Behind the rear mast of an unmanned cargo helicopter, two converging side tubes of the welded steel frame must be tied together under the gearbox.

- Datum: frame centreline at the side tubes' mid-height, 132.1 mm aft of the mast; x across, y aft, z up.
- Side tubes: 25.4 mm square. Their inner faces cross y = 0 at x = ±125.2 and close aft at 9.9° each.
- Gearbox plate: underside at z = 12.7, aft edge at y = 12.9.
- Two 22.2 mm struts come from ahead and below. Their ends are cut on the plane y = -12.7, centred at x = ±92, z = -0.5.
- Two 12.7 mm shell stays end at z = -12.7, x = ±30.
- Load: half of 3,140 N lift, plus this part's share of a 500 N m pitching moment, reacted with a cross tube 264 mm ahead.
- Outdoor use; 30 a year.

The tube has to fill the space between plate, struts and stays, so a 25.4 mm square section fits: its top lies flush with the side tubes under the plate, and its front face takes the struts' oval ends, about 24.5 mm long. S355 welds directly to the steel frame.

Half the lift is 1,570 N, and the moment adds 500 / 0.264 = 1,890 N. Taken at mid-span between the struts, 184 mm apart, 3,460 N gives 159 N m. With a 2.2 mm wall the section modulus is about 1,370 mm³, so the stress is 116 MPa, well below 355.

The piece is sawn 250.5 mm long on its centreline, with a 9.9° mitre at each end to meet the side tubes face to face. It needs no holes or machining.

The part in FreeCAD (millimetres):

```python
"""Rear end member. The finished solid lies along z, from the middle of its end at the brief's x = -125.2; its x points aft and its y up."""

import math
import FreeCAD as App
import Part
from FreeCAD import Vector

SQUARE = {"type": "box", "w": 25.4, "h": 25.4, "wall": 2.2, "r": 3}


def tan(a):
    return math.tan(math.radians(a))


def rounded_bar(size, r, length):
    """A square bar along z with rounded corners, longer than the tube at both ends."""
    bar = Part.makeBox(size, size, length + 4 * size, Vector(-size / 2, -size / 2, -2 * size))
    return bar.makeFillet(r, [e for e in bar.Edges if e.BoundBox.ZLength > length])


def tube(section, length, start=0, end=0):
    """A sawn length along z, mitred about y at both ends."""
    size, wall, r = section["w"], section["wall"], section["r"]
    stock = rounded_bar(size, r, length).cut(rounded_bar(size - 2 * wall, r - wall, length))
    outline = Part.makePolygon([
        Vector(-size, -size, -size * tan(start)),
        Vector(size, -size, size * tan(start)),
        Vector(size, -size, length + size * tan(end)),
        Vector(-size, -size, length - size * tan(end)),
        Vector(-size, -size, -size * tan(start)),
    ])
    return stock.common(Part.Face(outline).extrude(Vector(0, 2 * size, 0)))


section, length, start, end = SQUARE, 250.45, 9.89, -9.89

result = tube(section, length, start, end)
Part.show(result)
```
